A robot collects microplates from a small nest behind our plate store. This bracket joins the nest's stand to the machine's back wall, and it is where the nest's position gets set.

Take the wall's outer face, midway between the two fixing points, as zero. The fixing points are M4 threads behind the wall, 36 mm apart on a level line. The stand is an upright aluminium bar 65 mm wide and 15 mm thick, its middle 19 mm out from the wall. It has M5 threads in both narrow sides, 13 mm above and below zero. Two 8 mm holes run through its thickness, in line with the fixing points, for the key to their screws.

At installation the nest must be movable by at least 3 mm up and down and 1 mm in and out, because the wall is folded sheet. Stand, nest and plate weigh 10 N together and act at most 70 mm from the wall. The bracket is in the open and gets wiped with 70% ethanol. Yearly need: 150.

Two directions of adjustment and a bar to hold from both sides lead to a U. Its back lies on the wall and its cheeks clasp the stand. It is 2 mm stainless 304, laser-cut and folded. Left bare, it has no coating for shifted washers to scrape off, and ethanol does not harm it.

The U is 69 mm wide outside, so 65 mm remain for the stand. The back has two upright slots, 16 x 4.5 mm, which give M4 screws 6 mm of travel each way. The key reaches them through the stand's holes; with the bracket 3 mm off centre it must be a ball-ended one, held slightly askew. Each cheek has two level slots, 16 x 5.5 mm, for M5, with more than 4 mm each way. Two slots above each other also stop the stand from tipping once the screws are tight.

The cheeks are 32 mm deep, which leaves 5 mm of metal beyond the slots. The back is 44 mm high, so its lower edge bears on the wall 22 mm below the screws. They pull with 10 x 70 / 22 = 32 N together.

CAD program (FreeCAD, mm):

```python
"""Station bracket."""

import FreeCAD as App
import Part
from FreeCAD import Vector

STATION_W = 69
STATION_H = 44
STATION_D = 32
STATION_T = 2  # thickness and inside bend radius
STATION_PITCH = 36
STAND_Y, STAND_PITCH = 19, 26
CLEAR = {2: 2.4, 3: 3.4, 4: 4.5, 5: 5.5}


def block(width, y, radius):
    """Box centred on x and z that starts at y, with the two upright edges of its face at y rounded."""
    box = Part.makeBox(width, STATION_D, STATION_H, Vector(-width / 2, y, -STATION_H / 2))
    edges = [e for e in box.Edges if abs(e.CenterOfMass.y - y) < 1e-6 and abs(e.CenterOfMass.z) < 1e-6]
    return box.makeFillet(radius, edges)


def slot(centre, along, length, width, through):
    """Slot of overall length and width around the centre, extruded by the vector through."""
    side = along.cross(through).normalize() * (width / 2)
    tip = along * (width / 2)
    a = centre - along * ((length - width) / 2)
    b = centre + along * ((length - width) / 2)
    outline = [
        Part.LineSegment(a - side, b - side),
        Part.Arc(b - side, b + tip, b + side),
        Part.LineSegment(b + side, a + side),
        Part.Arc(a + side, a - tip, a - side),
    ]
    return Part.Face(Part.Wire([c.toShape() for c in outline])).extrude(through)


w = STATION_W / 2
bracket = block(STATION_W, 0, 2 * STATION_T).cut(block(STATION_W - 2 * STATION_T, STATION_T, STATION_T))
for z in (-STAND_PITCH / 2, STAND_PITCH / 2):
    bracket = bracket.cut(slot(Vector(-w, STAND_Y, z), Vector(0, 1, 0), 16, CLEAR[5], Vector(2 * w, 0, 0)))
for x in (-STATION_PITCH / 2, STATION_PITCH / 2):
    bracket = bracket.cut(slot(Vector(x, 0, 0), Vector(0, 0, 1), 16, CLEAR[4], Vector(0, STATION_T, 0)))

result = bracket.removeSplitter()
Part.show(result)
```
